The battery lid of an outdoor drone swings on two hinges. This is the half that sits on the lid.

Measure from the lid's lower edge, along its flat rear face and square out of it. With the lid shut, this face leans 50° inward from upright. The hinge axis lies 0.7 mm up and 13.7 mm out. The pin is a 3 mm m6 dowel, 20 mm long. It turns in a 3.1 mm hole in a fixed post and mustn't creep out.

The post stands upright. It is 4.5 mm thick and 7 wide, with a rounded top 11.8 mm above the pin. The lid must stop against that top at 110° open.

The lid is 1.4 mm polycarbonate, flat for about 50 mm up from the edge, and may be drilled. An antenna mast stands 13 mm to one side of the hinge's middle. The lid and its fittings weigh under 0.5 kg, and a lanyard takes any push when it is open. Make 300 a year.

The axis stands well off the lid, so the leaf is a foot with a raised knuckle. Both come from one side profile, milled in 6061-T6 with the piece lying on its side. The pin hole is reamed in the same setting. At 22 mm wide, it clears the mast by 2 mm.

A 5 mm slot splits the knuckle into two cheeks and gives the post 0.25 mm on each side. The pin is pressed into 2.98 mm holes in the cheeks and turns only in the post, so it can't creep.

The slot's floor is the top of the 3 mm foot, 10.7 mm from the axis. It lands on the post's rounded top at 110°, so the stop needs no extra piece.

The foot runs 28 mm up the lid. Two 3.4 mm holes, 14 mm apart, take M3 screws through the thin polycarbonate. A 4.5 mm radius joins knuckle and foot.

The model, in CadQuery:

```python
"""Hinge leaf. y runs up the lid's rear face from a line 1.7 mm below the lid's lower edge, and z out of the face."""

import cadquery as cq

M3_CLEAR = 3.4
PIN_HOLE = 2.98
RIM_Z = 499
LID_REAR = 136
LID_REAR_LEAN = 50
HINGE_Y = 143
HINGE_Z = 511
POST_R = 3.5
LEAF_W, LEAF_T, LEAF_SPAN, LEAF_SLOT, LEAF_SCREW = 22, 3, (7, 35), 5, (7, 29)


def flat_on_shell(azimuth, at, lean):
    """A face of shell or lid: x across, y up its slope, z out of it."""
    return (
        cq.Location((0, 0, 0), (0, 0, 1), azimuth + 90)
        * cq.Location((0, -at[0], at[1]))
        * cq.Location((0, 0, 0), (1, 0, 0), 90 - lean)
    )


REAR = flat_on_shell(90, (LID_REAR, RIM_Z), LID_REAR_LEAN)
LEAF_PIN = (REAR.inverse * cq.Location((0, HINGE_Y, HINGE_Z))).toTuple()[0]

_, y, z = LEAF_PIN
leaf = (
    cq.Workplane("YZ")
    .polyline([
        (y - POST_R, z),
        (LEAF_SPAN[0], 0),
        (LEAF_SPAN[1], 0),
        (LEAF_SPAN[1], LEAF_T),
        (y + POST_R + 7, LEAF_T),
        (y + POST_R, z),
    ])
    .threePointArc((y, z + POST_R), (y - POST_R, z))
    .close()
    .moveTo(y, z)
    .circle(PIN_HOLE / 2)
    .extrude(LEAF_W / 2, both=True)
    .edges(cq.selectors.NearestToPointSelector((0, y + POST_R + 7, LEAF_T)))
    .fillet(4.5)
)
slot = (
    cq.Workplane("XY", origin=(0, y, LEAF_T))
    .box(LEAF_SLOT, 60, 30, centered=(True, True, False))
)
screws = (
    cq.Workplane("XY")
    .pushPoints([(x, LEAF_SCREW[1]) for x in (-LEAF_SCREW[0], LEAF_SCREW[0])])
    .circle(M3_CLEAR / 2)
    .extrude(5, both=True)
)

result = leaf.cut(slot).cut(screws)
```
